A small servo moves a control surface on a model aeroplane through a rod. Three surfaces on each aircraft use the same one, so we need 9,000 a year.

Datum is the hole in the servo's arm, at the arm's middle plane. The arm is 1.6 mm thick, its hole 2.1 mm, on a 12 mm radius. The other end screws into a plastic clevis whose pin lies 60 mm away and 3.5 mm to the side of the arm's middle plane. The clevis is tapped M2 × 0.4, from 20 to 10 mm short of its pin, and is locked by a nut 1.6 mm thick. Neutral is set by turning the clevis.

At stall the servo gives 0.2 N m, so the rod pushes or pulls with 17 N. It must not come out of the arm or rattle. It works outdoors, in wet grass.

Wet grass rules out plain steel wire, so this is 2 mm stainless spring wire, bent cold. The 2.1 mm hole and the M2 thread both fit that diameter, so one wire serves from end to end.

A Z-bend holds the rod in the arm without a clip. Its two legs lie 7 mm apart. With 2.5 mm bend radii, 2 mm stays straight between them, which leaves the 1.6 mm arm 0.4 mm of play. The step puts the rod 3.5 mm to the side, in line with the clevis, so no second crank is needed.

At 17 N that offset bends the wire with 60 N mm, or about 75 MPa. Buckling over 60 mm would take some 400 N.

The rod ends 13 mm short of the clevis pin, which gives 7 mm of engagement. The thread is 12 mm long, so there is room for the nut and for adjustment both ways.

The model, in CadQuery:

```python
"""Short pushrod."""

import cadquery as cq

ROD_D = 2
ROD_BEND = 2.5
ROD_STEP = 3.5
ROD_TIP = 6.5
ROD_L = 60
CLEVIS_L = 20
CLEVIS_THREAD = 7

end = ROD_L - CLEVIS_L + CLEVIS_THREAD

# The pushrod's centre line from the tip of its Z-bend to its threaded end, about the servo arm's eye.
line = (
    cq.Workplane("XZ")
    .moveTo(-ROD_TIP, -ROD_STEP)
    .lineTo(-ROD_BEND, -ROD_STEP)
    .tangentArcPoint((0, ROD_BEND - ROD_STEP), relative=False)
    .lineTo(0, ROD_STEP - ROD_BEND)
    .tangentArcPoint((ROD_BEND, ROD_STEP), relative=False)
    .lineTo(end, ROD_STEP)
)

rod = cq.Workplane("YZ", origin=(-ROD_TIP, 0, -ROD_STEP)).circle(ROD_D / 2).sweep(line)

result = rod
```
